- Slides with a mower's floating shell on a fixed nylon ear, 6 mm each way; 12,000 a year.
- Datum: the ear's top face at its slot's centre; x along the slide, y outboard.
- Ear: 3 mm thick. Slot 35 mm long, and 9.6 mm wide on one side of the mower, 12 mm on the other.
- Spring: 8 mm outside, 20 mm fitted, along x in a 20 mm long window of the ear at y 14, axis 1.5 mm below the datum. It must be squeezed either way, with 2.7 to 11 N.
- Shell leg: 9.5 mm round, ending 1.5 mm above the datum and lowered in blind. A rib along x, 1.5 mm thick, starts 3.3 mm up.
- Steel keeper under the ear, 0.3 mm clear, with a window 20 mm long and 7.4 mm wide that holds the spring up and squeezes it too: an M4 screw through the centre into the leg, and two 2.9 mm tapping screws at x ±8.5.
- End stop: 36 N.
- Rain, grit, no grease.

Acetal slides dry on nylon, which settles the material. One moulding then does four jobs.

A key under the body, 23 x 9 mm, runs in the slot. In 35 mm it has 6 mm each way, and its ends are the stops. They lean 0.7 degrees and have rounded corners, so they meet the slot near the top, 7.4 mm wide: even on 0.3 mm of height 36 N is 16 MPa, and acetal yields at about 60 MPa. It reaches 3.3 mm down, so the keeper clamps against it and not against the ear.

Beside it a hood covers the spring, with an 8.6 mm bore exactly 20 mm long. Ear and hood hold the same spring ends, so a push either way squeezes it and the bracket returns to the middle.

On top, a cup widens from 9.6 mm to 12.6 mm at its mouth and leads the unseen leg in. Two notches, 1.7 mm wide at the bottom and flared upward, take the leg's rib and keep the bracket square to it. The M4 passes a 4.4 mm hole. The same piece serves all four ears.

A web 8 mm long in x, level with the hood's top, joins cup and hood. Without it they stand only 0.4 mm apart over a depth of 2.5 mm, which is too thin for the steel of the mould. At the web's ends the round cup has drawn away from the hood, and the steel there is 1.6 mm thick.

CAD program (CadQuery, mm):

```python
"""Spring bracket. Slides on the tub's ear, with its key in the slot and its hood over the spring. The cup leads the shell's leg in, and its notches clock it on the leg's rib. z = 113 (TUB_TOP) is the ear's top face, the brief's datum."""

import math
import cadquery as cq

BRACKET_L = 26
BRACKET_KEY = (23, 9)
BRACKET_TOP = 115.5
LEG_D = 9.5
LEG_END = 114.5
CUP_D, CUP_MOUTH_D, CUP_SEAT_TOP, CUP_TOP, CUP_NOTCH = 14.2, 12.6, 116, 120, 1.7
CUP_WEB = 8  # along x, between cup and hood
KEEPER_SCREW_X = 8.5
SPRING_D = 8
SPRING_FITTED = 20
SPRING_Y = 14
TUB_WALL = 3
TUB_TOP = 113


def lean(height, degrees):
    return height * math.tan(math.radians(degrees))


def boss(d, z0, z1, draft=0.7, points=((0, 0),)):
    """A drafted round, at each point, from its root at z0 up to its tip at z1, where it is d across."""
    root = d / 2 + lean(z1 - z0, draft)
    return cq.Workplane("XY", origin=(0, 0, z0)).pushPoints(points).circle(root).extrude(z1 - z0, taper=draft)


def tray(xs, ys, corner, z0, z1, draft):
    """A round-cornered solid that has these sizes at z0 and narrows toward z1 by the draft."""
    length, width = xs[1] - xs[0], ys[1] - ys[0]
    less = lean(abs(z1 - z0), draft)
    root = cq.Sketch().rect(length, width).vertices().fillet(corner)
    tip = cq.Sketch().rect(length - 2 * less, width - 2 * less).vertices().fillet(corner - less)
    return (
        cq.Workplane("XY", origin=(sum(xs) / 2, sum(ys) / 2, 0))
        .placeSketch(root.moved(cq.Location((0, 0, z0))), tip.moved(cq.Location((0, 0, z1))))
        .loft(ruled=True)
    )


SPRING_Z, KEEPER_TOP = TUB_TOP - TUB_WALL / 2, TUB_TOP - TUB_WALL - 0.3
KEEPER_SCREWS = [(-KEEPER_SCREW_X, 0), (KEEPER_SCREW_X, 0)]

l, r, hood = BRACKET_L / 2, CUP_D / 2, SPRING_D / 2 + 2.5
key_l, key_w = (size / 2 for size in BRACKET_KEY)

cup = boss(CUP_D, BRACKET_TOP, CUP_TOP, 1).cut(
    tray((-l, l), (-CUP_NOTCH / 2, CUP_NOTCH / 2), 0.5, CUP_SEAT_TOP, CUP_TOP, -10)
)
leg_seat = (
    cq.Workplane("XZ")
    .polyline([
        (0, LEG_END),
        (LEG_D / 2 + 0.05, LEG_END),
        (LEG_D / 2 + 0.1, CUP_SEAT_TOP + 0.5),
        (CUP_MOUTH_D / 2, CUP_TOP),
        (0, CUP_TOP),
    ])
    .close()
    .revolve(360, (0, 0, 0), (0, 1, 0))
)
spring = (
    cq.Workplane("YZ", origin=(-SPRING_FITTED / 2, SPRING_Y, SPRING_Z))
    .circle((SPRING_D + 0.6) / 2)
    .extrude(SPRING_FITTED)
)

bracket = (
    tray((-l, l), (-r - 0.4, SPRING_Y + hood), 2, TUB_TOP, BRACKET_TOP, 2)
    .union(tray((-l, l), (SPRING_Y - hood, SPRING_Y + hood), 2, TUB_TOP, SPRING_Z + hood, 2))
    .union(tray((-key_l, key_l), (-key_w, key_w), 0.8, TUB_TOP, KEEPER_TOP, 0.7))
    .union(cup)
    .union(tray((-CUP_WEB / 2, CUP_WEB / 2), (r - 2, SPRING_Y - hood + 1), 0.5, BRACKET_TOP, SPRING_Z + hood, 2))  # fills a gap too thin for the mould's steel
    .cut(leg_seat)
    .cut(boss(4.4, KEEPER_TOP, LEG_END, 1))
    .cut(boss(2.2, KEEPER_TOP, BRACKET_TOP, 0.5, KEEPER_SCREWS))
    .cut(spring)
)

result = bracket
```
